An autosampler's arm sticks out through a long slot in the cover. A part on the carriage, behind the slot, hides the works round the arm and travels with it.

Datum: the arm's axis on the carriage's front face; u to the right, v up, in mm.

- Cover: slot 30 high, centred on v = 0; inner face 5.5 ahead of the datum, bending in by up to 2 under a hand.
- Carriage face: u = -24 to 43, v = -25 to 51; above v = 17 it widens to u = -34 to 53. Right of u = 24 and below v = 17 it is cut back by 13, as room for lamp and flag. M3 threads at (-16, 19) and (16, -19).
- Arm: 25 across. Two rails beside it, reaching to u = ±16, need an end stop here.
- Motor screws at (-15.5, -15.5) and (15.5, 15.5) must take a 2.5 key with the part on.
- Power lamp for a 6.4 hole at (30, 10).
- A sensor flag, 8 x 1.5, passes through at (32, 0).
- Acid fumes; 500 a year.

Depth is scarce: 5.5 mm to the cover, of which a hand can take 2. A flat plate of 1.5 mm 5052 with button-head screws 1.65 mm high leaves 2.35 mm, so the cover can't rub. It is laser-cut, tumbled and powder coated.

The plate is 50 mm high, so it overlaps the 30 mm slot by 10 mm above and below. Its 65 mm width stays 1 mm inside the carriage's edges below v = 17, and 11 mm inside above.

The arm passes a 26 mm hole. That is small enough for the rails, which reach 16 mm from the axis, to butt against the plate. Two 3.4 mm holes let the key through to the motor's screws. The flag's slot is 10 x 2.7 mm, about 0.6 mm clear above and below.

The part in CadQuery (millimetres):

```python
"""Face plate. Origin: the arm's axis on its back. It fills the cover's slot round the arm."""

import cadquery as cq

SIDES = (-1, 1)
CLEAR = {2.5: 2.9, 3: 3.4, 4: 4.5, 5: 5.5}
NEMA17 = dict(side=42.3, length=40, holes=31, hole=3, pilot=22, boss=2, shaft=5, reach=24, front=8, rear=9, corner=4.5)
HEAD_Y = (-24, 43)
Y_MOTOR_SCREWS = [(s * NEMA17["holes"] / 2, s * NEMA17["holes"] / 2) for s in SIDES]
FACE_T, FACE_H = 1.5, 50
FACE_SCREWS = [(s * 16, -s * 19) for s in SIDES]
FLAG_Y = 32
LAMP = (30, 10)
LAMP_HOLE = 6.4
ARM_D = 25
FLAG_T = 1.5
FLAG_W = 8

plate = (
    cq.Workplane("XY")
    .moveTo(sum(HEAD_Y) / 2, 0)
    .rect(HEAD_Y[1] - HEAD_Y[0] - 2, FACE_H)
    .extrude(FACE_T)
    .edges("|Z")
    .fillet(2)
    .faces(">Z")
    .workplane(origin=(0, 0, 0))
    .hole(ARM_D + 1)
    .pushPoints(FACE_SCREWS + Y_MOTOR_SCREWS)  # a key reaches the Y motor's screws through the second pair
    .hole(CLEAR[3])
    .pushPoints([LAMP])
    .hole(LAMP_HOLE)
    .pushPoints([(FLAG_Y, 0)])
    .slot2D(FLAG_W + 2, FLAG_T + 1.2)
    .cutThruAll()
)

result = plate
```
